We need the piece that holds a track motor to the chassis wall of a small indoor robot. Datum: the motor's shaft axis and the wall's outer face.

- Motor: 25 mm diameter, its face flush with the wall's outer face. It has a boss of 7 mm diameter, 2.5 mm high, and two M3 threads, 6 mm deep, 17 mm apart on a level line.
- Wall: 6 mm acrylic with a 25.4 mm opening for the motor and four 3.4 mm holes on a 26 mm square, two sides level.
- Outside the wall, a sprocket turns from 5 mm outward. From 23 mm radius, a rubber belt runs 3 mm from the wall.

The motor gives 0.9 N m at stall. Dry rooms. 200 a year.

The wall's opening lets the whole motor through, so the plate has to bridge it and carry the torque from two motor screws to four wall screws. At stall the motor screws, 8.5 mm from the axis, push with 0.9 / (2 × 0.0085) = 53 N each. In 1.9 mm aluminium sheet that is 9 MPa on the hole's edge, which is little.

The thickness comes from the 5 mm to the sprocket. A low button head of 1.65 mm on 1.9 mm of plate leaves 1.45 mm. An M3 × 6 screw then reaches 4.1 mm into the motor.

The outline is a 36 mm square with 5 mm corners, which leaves 3.3 mm outside the wall screws. Its corners reach just past 23 mm radius, but lie 1.1 mm below the belt's edge. The middle hole is 7.2 mm and centres the motor on its boss. A flat part with seven holes is cut by laser, then tumbled to take off the burr.

CAD program (build123d, mm):

```python
"""Motor plate."""

from build123d import *

PLAY = 0.2
M3_HOLE = 3.4
SIDES = (1, -1)  # the two sides of the shaft's axis, level or upright
MOTOR_HOLES = 17
MOTOR_BOSS = 7
MOTOR_PLATE, MOTOR_PLATE_T, MOTOR_PLATE_HOLES = 36, 1.9, 26
CUT = Mode.SUBTRACT


def holes(points, d):
    with Locations(*[tuple(p) for p in points]):
        Circle(d / 2, mode=CUT)


MOTOR_PLATE_SCREWS = [(i * MOTOR_PLATE_HOLES / 2, j * MOTOR_PLATE_HOLES / 2) for i in SIDES for j in SIDES]

with BuildPart() as part:
    with BuildSketch():
        RectangleRounded(MOTOR_PLATE, MOTOR_PLATE, 5)
        Circle((MOTOR_BOSS + PLAY) / 2, mode=CUT)
        holes(MOTOR_PLATE_SCREWS + [(i * MOTOR_HOLES / 2, 0) for i in SIDES], M3_HOLE)
    extrude(amount=MOTOR_PLATE_T)

result = part.part
```
